Design the foot for a three-legged desktop turret that stands loose and is top-heavy. It ends a sloping leg and rests on stick-on rubber pads, 6 mm across and 2 mm high.

The datum is on the sole, straight under the ankle, with x outwards from the turret's centre, 43 mm away.

The leg ends in a tenon 6 mm long, 4.4 mm wide and 5 mm deep, sloping down and outwards at 42 degrees. The middle of its root is at x 0.3, 13.4 mm up. It is glued.

The outermost pads must lie at x 28 or beyond, and nothing may pass x 47. Take 30 N upwards, at worst all of it on the outer pads. One foot of each turret also holds a 3.6 mm lead with a 2.5 mm cable tie, less than 20 mm above the desk. Weight close to the desk helps the turret stand. Yearly need: 60.

A top-heavy turret gains from weight at desk level, so the foot is a solid PLA print, made on its sole.

Three pads set the foot level. One sits under the heel at x 2 and two under the toe at x 30, 5.3 mm either side. Each lies in a recess 1 mm deep, which keeps it from creeping sideways. The wedge toe is 19.5 mm wide to hold the outer pair and ends at x 34.5, inside the limit.

A knuckle, 8 mm wide and 10.8 mm deep, surrounds the leg's mortise with at least 1.6 mm of wall. The mortise leaves 0.15 mm a side for glue, and a web carries the knuckle down to the sole.

A link 6 mm wide joins ankle and toe. With all 30 N on the outer pads, it sees about 30 × 18 / 57 = 9.5 MPa at x 12. It stands clear on both sides, so the cable tie goes round it.

A tenon 5 mm deep is too weak for the ankle. The same 30 N would bend it at its root, 4.4 mm wide, with 30 × 29.7 / 18.3 = 49 MPa, and printed PLA breaks at about 50 MPa. The leg's designer is therefore asked to make the tenon and the leg's end 7 mm deep. The extra 2 mm goes on the underside, which keeps the leg's top flat and leaves the lead its room above the knuckle. The middle of the root then lies at x -0.3, 12.6 mm up, and the stress is 30 × 30.3 / 35.9 = 25 MPa. The mortise is 7.3 mm deep to suit. A 5 mm tenon would be loose in it, so the leg and the foot must change together.

The part in CadQuery (millimetres):

```python
"""Foot."""

import math

import cadquery as cq

PLAY = 0.2  # a side, where printed pieces are pushed together
GLUE = 0.15  # a side, in glued tenons
LEAD_IN = 0.5
PAD_D, PAD_H, PAD_SUNK = 6, 2, 1
SOLE_Z = PAD_H - PAD_SUNK
ANKLE_Z = 14
LEG_SLOPE = 42
STRUT_TOP = 3
ANKLE_TENON = (6, 4.4, 7)  # length, width, depth, as asked of the leg's designer
HEEL = [(-11, 0), (10, 0), (13, 10), (8.5, 17), (5.5, 17), (-4.5, 10.5), (-11, 2)]
HEEL_IN, HEEL_OUT = 5.5, 10
SOLE = (-6, 10, 4)  # from, to, height
KNUCKLE = (8.2, 8, 10.8)
LINK, LINK_W = [(2, 4), (10, 4), (21, 2), (23, 7.5), (8, 12.5), (3, 9)], 6
TOE_BACK, TOE_TIP, TOE_RIDGE, TOE_H, TOE_W, TOE_TOP_W, TOE_EDGE = 15, 34.5, 25.5, 12, 19.5, 16.5, 1.2
FOOT_BEVEL, RIDGE_BEVEL = 1, 0.4
PADS = [(2, 0), (30, -5.3), (30, 5.3)]  # under the heel and the toe's outer corners


def cut_corners(width, height, corner):
    """The corners of a rectangle about the origin whose four corners are cut at 45 degrees."""
    w, h = width / 2, height / 2
    half = [(w - corner, -h), (w, corner - h), (w, h - corner), (w - corner, h)]
    return half + [(-x, -y) for x, y in half]


slope = math.radians(LEG_SLOPE)
ankle = cq.Plane(
    origin=(0, 0, ANKLE_Z - SOLE_Z),
    xDir=(-math.cos(slope), 0, math.sin(slope)),
    normal=(math.sin(slope), 0, math.cos(slope)),
)
length, width, depth = ANKLE_TENON
tenon_z = STRUT_TOP - depth / 2

toe = (TOE_BACK + TOE_TIP) / 2, TOE_TIP - TOE_BACK, TOE_W, FOOT_BEVEL
foot = cq.Workplane("XY")
for z, (x, *section) in ((0, toe), (TOE_EDGE, toe), (TOE_H, (TOE_RIDGE, TOE_EDGE, TOE_TOP_W, RIDGE_BEVEL))):  # the toe, bevelled along its sloping edges
    foot = foot.copyWorkplane(cq.Workplane("XY", origin=(x, 0, z))).polyline(cut_corners(*section)).close()
foot = foot.loft(ruled=True)

heel = (  # the two heel plates
    cq.Workplane("XZ", origin=(0, -HEEL_IN, 0))
    .polyline(HEEL)
    .close()
    .extrude(HEEL_OUT - HEEL_IN)
    .faces("<Y")
    .edges()
    .chamfer(LEAD_IN)
    .mirror("XZ", union=True)
)
sole = cq.Workplane("XY", origin=(SOLE[0], 0, 0)).box(
    SOLE[1] - SOLE[0], 2 * HEEL_IN, SOLE[2], centered=(False, True, False)
)
# the link from the ankle to the toe
link = cq.Workplane("XZ").polyline(LINK).close().extrude(LINK_W / 2, both=True)
knuckle = cq.Workplane(ankle).workplane(offset=tenon_z).center(-KNUCKLE[0] / 2, 0).box(*KNUCKLE)

# the web under the knuckle
underside = tenon_z - KNUCKLE[2] / 2
back = ankle.toWorldCoords((0, 0, underside))
front = ankle.toWorldCoords((-KNUCKLE[0], 0, underside))
web = (
    cq.Workplane("XZ")
    .polyline([(back.x, 0), (front.x, 0), (front.x, front.z), (back.x, back.z)])
    .close()
    .extrude(KNUCKLE[1] / 2, both=True)
)

# the mortise for the leg
mortise = (
    cq.Workplane(ankle)
    .workplane(offset=tenon_z)
    .box(2 * (length + LEAD_IN), width + 2 * GLUE, depth + 2 * GLUE)
)
pads = cq.Workplane("XY").pushPoints(PADS).circle(PAD_D / 2 + PLAY).extrude(PAD_SUNK)

result = (
    foot.union(heel)
    .union(sole)
    .union(link)
    .union(knuckle)
    .union(web)
    .cut(mortise)
    .cut(pads)
)
```
